- Keeps the soldered pins of a circuit board from piercing the lithium pouch cell below it.
- Datum: centre of the cell's pocket, at the height of the cell's top face; x along the pocket, y rearward, z up.
- Pocket: 32.8 mm in x, 9 mm in y. The part lies loose on the cell.
- Board above: underside at z = 3.6, pin ends at z = 2.2.
- A foam pad under the board, 15 x 4 mm and 4 mm thick when free, presses the part down. It should be squeezed by 30 to 40 per cent.
- The cell's lead, three 1.2 mm wires in a row along x at 1.3 mm pitch, rises at x = 14, y = -2.9.
- Must insulate. Indoors; 50 pieces a year.

The foam sets the thickness. Squeezed by 30 to 40 per cent it is 2.4 to 2.8 mm thick, and the gap is 3.6 mm, so the guard must be 0.8 to 1.2 mm. I take 1 mm PET sheet: it insulates, spreads the pad's pressure over the soft cell, and leaves 1.2 mm to the pin ends.

It is a flat piece, so a laser cuts it and no tool has to be paid for. At 32 x 8.4 mm it nearly fills the pocket, with 0.4 mm clear at each end and 0.3 mm at each side. It drops in freely but can hardly slide.

One corner is cut away by 4 x 2.6 mm to let the three wires up. All corners are rounded to 0.5 mm so that no point digs into the pouch or the insulation.

The part in FreeCAD (millimetres):

```python
"""Cell guard, its underside on z = 0. Here y is measured from the robot's wheel axis: the centre of the cell's pocket is at y = 12.4."""

import FreeCAD as App
import Part
from FreeCAD import Vector

FIT = 0.3  # clearance a side in printed pockets
RIB = 1.5  # inner ribs, three beads
SERVO_W = 12.2
CHEEK_Y = SERVO_W / 2 + FIT
CELL_L = 32
CELL_T = 8
CELL_SWELL = 0.4  # more room behind the cell
GUARD_T, GUARD_CORNER_R = 1, 0.5
PARTITION_Y = CHEEK_Y + RIB
CELL_Y = PARTITION_Y + FIT + CELL_T / 2
NOTCH_X, NOTCH_W, NOTCH_Y = 14, 4, 10.8  # way up for the cell's lead


def guard_outline():
    """It fills the cell's pocket, less a corner for the lead."""
    x = CELL_L / 2
    y0 = CELL_Y - CELL_T / 2
    y1 = CELL_Y + CELL_T / 2 + CELL_SWELL
    notch_x0 = NOTCH_X - NOTCH_W / 2
    points = [
        Vector(-x, y0, 0),
        Vector(notch_x0, y0, 0),
        Vector(notch_x0, NOTCH_Y, 0),
        Vector(x, NOTCH_Y, 0),
        Vector(x, y1, 0),
        Vector(-x, y1, 0),
    ]
    return Part.Face(Part.makePolygon(points + points[:1]))


guard = guard_outline().extrude(Vector(0, 0, GUARD_T))
corners = [e for e in guard.Edges if e.BoundBox.ZLength > GUARD_T / 2]
guard = guard.makeFillet(GUARD_CORNER_R, corners)

result = guard
Part.show(result)
```
